360 a year: the wheel over which a pallet stacker's lift chain runs.

Work from the wheel's axis and its middle plane. The leaf chain is 15 mm high and 22.8 mm wide over its pins. Its two upright runs hang 104 mm apart, centre to centre. The wheel turns on a sealed roller bearing, 47 mm outside and 30 wide, centred on the middle plane; the outer ring is pressed in. Steel cheeks stand 22 mm either side of the middle plane. Two fixed bars guard the chain, their nearest surface 62.5 mm from the axis.

The chain loads the wheel with 21 kN at rated load and 28 kN if the relief valve opens. It turns slowly, back and forth, with 1,450 mm of chain passing at each full lift. The chain is oiled.

The runs are 104 mm apart, so the chain's middle lies at radius 52. Half its height comes off, which leaves a flat tread of 89 mm diameter. The groove is 24.8 mm wide, 1 mm more than the chain on each side.

Link plates land on the tread by their edges under up to 28 kN, so the surface must be hard. I turn the wheel from a sawn slug of C45 and induction harden the tread only.

The flanges reach 108 mm diameter. They stand 9.5 mm over the tread and pass 8.5 mm inside the guard bars. The wheel is 40 mm wide, 2 mm clear of each cheek.

The bearing seat is ground to 46.98 mm for the press fit. A shoulder 3 mm high at one end stops the bearing exactly in the middle, so pressing it home needs no gauge. The other end has a chamfer to start it.

The part in build123d (millimetres):

```python
"""Sheave."""

from build123d import *

SHEAVE_R = 52
SHEAVE_W = 40
CHAIN_H = 15
CHAIN_W = 22.8


def outline(*points, mode=Mode.ADD):
    """A polygon through its corners, whichever way round they go."""
    area = sum(a[0] * b[1] - a[1] * b[0] for a, b in zip(points, points[1:] + points[:1]))
    Polygon(*(points if area > 0 else points[::-1]), align=None, mode=mode)


def turned(*profile):
    """A half section through (radius, height) corners, for a revolve about z."""
    with BuildSketch(Plane.XZ) as section:
        outline(*profile)
    return section.sketch


SHEAVE_BORE, SHEAVE_BEARING = 47, 30  # roller bearing SL04 5005
SHEAVE_SEAT = SHEAVE_BORE - 0.02  # ground, N6

tread, flange, half, groove, bore = SHEAVE_R - CHAIN_H / 2, SHEAVE_R + 2, SHEAVE_W / 2, CHAIN_W / 2 + 1, SHEAVE_SEAT / 2
with BuildPart() as sheave:
    revolve(turned((bore - 3, -half), (flange - 1, -half), (flange, 1 - half), (flange, -groove), (tread, -groove), (tread, groove), (flange, groove), (flange, half - 1),
                   (flange - 1, half), (bore + 1, half), (bore, half - 1), (bore, -SHEAVE_BEARING / 2), (bore - 3, -SHEAVE_BEARING / 2)), Axis.Z)

result = sheave.part
```
